Operators of our laser cutter set the focus by hand: they slide the nozzle down onto a gauge lying on the work, lock it, and take the gauge away. Please design that gauge.

The gap between nozzle and work must be 8 mm, within 0.5. The nozzle's tip is 5 mm across and widens to 32 mm at 14 mm higher up, so the gauge has to reach under it while fingers stay outside. The nozzle is anodised aluminium, and the work is often polished acrylic; neither may be scratched.

Between jobs the gauge hangs on a 3 mm cord at the machine's front. A slot for feeding boards opens 40 mm below the cord's end, and the gauge must not hang into it.

It gets dropped and handled all day. We need 300 a year.

The thickness is the measurement, so the gauge is simply a piece of 8 mm sheet laid flat. Acrylic is softer than the anodised nozzle and no harder than the work. It is laser-cut, with the cord's hole drilled and its groove milled. The sheet must be a grade sold to ±5%, which is 0.4 mm; looser sheet could miss the limit.

It is 45 mm long and 25 mm wide. With one end pushed a few millimetres past the nozzle's centre, over 20 mm still sticks out beyond the nozzle's 16 mm radius for the fingers.

A 5 mm hole takes the 3 mm cord. It sits 7 mm from the upper end, leaving 4.5 mm of material above it. Below the hole the gauge hangs 38 mm, so it stays just out of the board slot. The corners have a 2 mm radius, kinder to hands and less likely to chip when dropped.

The cord runs under the upper end, so one face has a groove for it, 4 mm wide and 3.5 mm deep, from the hole to the upper end; that face goes down on the work. Without the groove the cord would lift the gauge 3 mm at the hole's edge, 40.5 mm from the plain end. With the nozzle's centre 5 mm from the plain end, its 5 mm tip would meet the sloping face 7.5 mm from that end, which adds 3 × 7.5 / 40.5 = 0.56 mm to the gap. With the sheet's 0.4 mm the error could reach nearly 1 mm, over the 0.5 mm allowed. In its groove the cord stays 0.5 mm clear of the work, so the gauge lies flat and only the sheet's 0.4 mm remains. The sheet is still 4.5 mm thick at the groove.

The cord's loop crosses both faces, so the gauge would tilt just as much if it were laid with the groove up. The laser therefore engraves "UP" on the plain face, beside the hole.

The model, in build123d:

```python
"""Focus gauge."""

from functools import cache
from build123d import *

RIGHT = (1, 0, 0)
BACK = (0, 1, 0)
UP = (0, 0, 1)
CENTRE = [(0, 0)]
GAUGE = (25, 45)
STANDOFF = 8


def discs(diameter, spots=CENTRE, bore=0):
    with BuildSketch() as sketch:
        with Locations(*spots):
            Circle(diameter / 2)
            if bore:
                Circle(bore / 2, mode=Mode.SUBTRACT)
    return sketch.sketch


def rects(width, height, spots=CENTRE, radius=0):
    with BuildSketch() as sketch:
        with Locations(*spots):
            if radius:
                RectangleRounded(width, height, radius)
            else:
                Rectangle(width, height)
    return sketch.sketch


def pad(sketch, start, end, axis="Z", mode=Mode.ADD):
    """Extrudes a sketch from start to end. Its coordinates are x, y along Z; y, z along X; x, z along Y."""
    plane, way = {"X": (Plane.YZ.offset(start), RIGHT), "Y": (Plane.XZ.offset(-start), BACK), "Z": (Plane.XY.offset(start), UP)}[axis]
    extrude(plane * sketch, amount=end - start, dir=way, mode=mode)


def cut(sketch, start, end, axis="Z"):
    pad(sketch, start, end, axis, Mode.SUBTRACT)


@cache
def make_focus_gauge():
    """As thick as the gap between nozzle and work; its origin is the hole for its cord."""
    with BuildPart() as part:
        pad(rects(*GAUGE, [(0, 7 - GAUGE[1] / 2)], 2), 0, STANDOFF)
        cut(discs(5), 0, STANDOFF)
        cut(rects(4, 8, [(0, 4)]), 0, 3.5)  # the cord lies in this groove, which faces the work; the other face is engraved UP
    return part.part


result = make_focus_gauge()
```
